Where the hull of a towing model ends, at x 2,400 mm, one piece must close the two shell halves, of which the upper lifts off, hold the stern tube and carry the propeller's duct. One is made a year.

The shells are 4 mm thick and 60 mm in outer radius at that end; their inner radius grows forward to 67 at x 2,377. The stern tube is 30 mm in diameter, on the axis, ends at x 2,446 and is bonded in. The propeller hub turns from x 2,450 with a radius of 33.5. Four 6 mm stays, 90° apart, hold the duct by M6 threads 10 mm long. Their inner ends lie at radius 28, x 2,433, and they lean 19° aft from radial. The duct may bring 120 N along the shaft. The piece stays in fresh water and in the flow.

Everything here is round about the shaft except four threads, so the piece is turned from 6061, then drilled, tapped, polished and clear anodised against the water.

The shell halves close round a plug 25 mm long. It follows their inner taper, which widens forward, with 0.2 mm to spare for glue in the lower one. Aft of the joint, the outside continues the hull as a cone from about radius 60 to 34.5 at x 2,448. That leaves a 2 mm gap to the turning hub and almost no step.

The bore is 30.2 mm, a 0.1 mm glue line round the stern tube over 46 mm of length. Ahead of it an 84 mm recess takes out metal that carries nothing. The M6 holes are tapped 15 mm deep along the stays' lean, and about 8 mm of metal remains to the bore. A stay must go in 13 mm, but only 10 mm of it is threaded, and in a hole tapped right from its mouth the plain 6 mm rod behind jams 3 mm short. So each mouth is counterbored to 6.2 mm, 4 mm deep; 9 mm of thread still engages.

CAD program (build123d, mm):

```python
"""Tail collar. z points aft along the shaft, from the end of the shells at x 2,400."""

import math
from build123d import *

HULL = [(345, 65), (265, 25), (400, 10), (1330, 2.5), (6700, -2), (5330, -8), (8700, -10.5), (3000, -15), (1580, -27)]
SAIL = [(95, 58), (225, 28), (660, 8), (1370, -8), (2500, -16), (810, -35)]
SAIL_X = 172
WALL = 4
TAIL_X = 2400  # the shells end on the tail collar
SEAM = 0.4
BOND = 0.2  # glue line between the plug and the lower shell: elastic polyurethane
SQUARES = (0, 90, 180, 270)
STERN_TUBE_D = 30
COLLAR_PLUG, COLLAR_END, COLLAR_END_R = 25, 2448, 34.5
STAY_D = 6
STAY_X = 2433
STAY_FROM = 28
STAY_SWEEP = 19
THREAD_PITCH = {3: 0.5, 4: 0.7, 5: 0.8, 6: 1, 8: 1.25, 10: 1.5, 12: 1.5, 16: 2, 20: 1.5}
TAP_DRILL = {d: round(d - pitch + 0.01, 1) for d, pitch in THREAD_PITCH.items()}


def polar(r, angle):
    return r * math.cos(math.radians(angle)), r * math.sin(math.radians(angle))


def drilled(holes):
    """Holes as (place, diameter, depth), with "tap", "ream" or "flat" where so made. Each runs down the z axis of its place."""
    cuts = []
    for place, d, depth, *how in holes:
        steps = [(d, depth), (TAP_DRILL[d], depth + 2 * THREAD_PITCH[d])] if how == ["tap"] else [(d, depth), (d - 0.2, depth + 1)] if how == ["ream"] else [(d, depth)]
        cuts += [place * Solid.make_cylinder(across / 2, deep + 3, Plane.XY.offset(-deep)) for across, deep in steps]
        if how == ["ream"]:  # the drill's point
            cuts.append(place * Solid.make_cone(0, d / 2 - 0.1, 0.3 * (d - 0.2), Plane.XY.offset(-depth - 1 - 0.3 * (d - 0.2))))
    return cuts


def corners(points):
    """Points (r, z, c) with their corners broken: c is a chamfer, -c a radius. An arc ends in (r, z, centre r, centre z)."""
    out = []
    for k, (r, z, *c) in enumerate(points):
        if not c:
            out.append((r, z))
            continue
        here = Vector(r, z)
        back, on = ((Vector(*points[k + i][:2]) - here).normalized() for i in (-1, 1))
        half = math.acos(back.dot(on)) / 2
        leg = c[0] if c[0] > 0 else -c[0] / math.tan(half)
        a, b, centre = here + back * leg, here + on * leg, here + (back + on).normalized() * (leg / math.cos(half))
        out += [(a.X, a.Y), (b.X, b.Y) if c[0] > 0 else (b.X, b.Y, centre.X, centre.Y)]
    return out


def outline(points):
    """The closed face through such points."""
    spots, edges = corners(points), []
    for p, q in zip(spots, spots[1:] + spots[:1]):
        a, b = Vector(*p[:2]), Vector(*q[:2])
        if len(q) == 4:
            centre = Vector(*q[2:])
            edges.append(Edge.make_three_point_arc(a, centre + ((a + b) / 2 - centre).normalized() * (a - centre).length, b))
        elif (b - a).length > 1e-6:
            edges.append(Edge.make_line(a, b))
    return Face(Wire(edges))


def half_section(outside, inside=None):
    """Of a turned piece about z. Both lists rise in z, and begin and end on the end faces."""
    inside = inside or [(0, outside[0][1]), (0, outside[-1][1])]
    middle = ((outside[0][0] + inside[0][0]) / 2, outside[0][1])
    return Plane.XZ * outline([middle, *outside, *inside[::-1], middle])


def arcs(sail=False):
    """Each arc of a profile: its centre, its radius, and the slopes at its two ends."""
    here, slope = Vector(SAIL_X if sail else 0, 0), 90
    for r, end in SAIL if sail else HULL:
        centre = here - Vector(*polar(r, slope + 90))
        yield centre, r, slope, end
        here, slope = centre + Vector(*polar(r, end + 90)), end


def hull_at(x, inset=0, sail=False):
    """Radius of the hull at x, inset from its outside, and its slope."""
    for centre, r, _, end in arcs(sail):
        if x <= centre.X + polar(r - inset, end + 90)[0]:
            up = math.sqrt((r - inset) ** 2 - (x - centre.X) ** 2)
            return centre.Y + up, (centre.X - x) / up


COLLAR_L, COLLAR_RECESS, COLLAR_BORE = COLLAR_END - TAIL_X, 84, STERN_TUBE_D + 0.2
PLUG_R = [round(hull_at(x, WALL)[0] - BOND, 1) for x in (TAIL_X + 2 - COLLAR_PLUG, TAIL_X + SEAM)]
COLLAR_R = round(hull_at(TAIL_X + 1)[0], 1)
COLLAR = [(PLUG_R[0], -COLLAR_PLUG, 0.5), (PLUG_R[0], 2 - COLLAR_PLUG), (PLUG_R[1], SEAM), (COLLAR_R, SEAM), (COLLAR_R, 1), (COLLAR_END_R, COLLAR_L)]
COLLAR_INSIDE = [(COLLAR_RECESS / 2, -COLLAR_PLUG, 1), (COLLAR_RECESS / 2, 0), (COLLAR_BORE / 2, 0, 1), (COLLAR_BORE / 2, COLLAR_L)]
STAY_SUNK = 13
STAY_MOUTH = (STAY_D + 0.2, 4)  # counterbore for the plain rod behind a stay's 10 mm of thread


def stays(x):
    """The inner ends of the four stays, seen from a piece whose origin is at x."""
    return [Rot(0, 0, a) * Pos(STAY_FROM, 0, STAY_X - x) * Rot(0, 90 - STAY_SWEEP, 0) for a in SQUARES]


COLLAR_HOLES = [hole for place in stays(TAIL_X) for hole in [(place * Pos(0, 0, STAY_SUNK), STAY_D, STAY_SUNK + 2, "tap"), (place * Pos(0, 0, STAY_SUNK), *STAY_MOUTH)]]
outside = COLLAR
inside = COLLAR_INSIDE
holes = COLLAR_HOLES
grooves = ()

with BuildPart() as part:
    revolve(half_section(outside, inside), Axis.Z)
    for r, z, w in grooves:
        with BuildSketch(Plane.XZ):
            with Locations((r, z)):
                Rectangle(10, w, align=Align.MIN)
        revolve(axis=Axis.Z, mode=Mode.SUBTRACT)
    if holes:
        add(drilled(holes), mode=Mode.SUBTRACT)

result = part.part
```
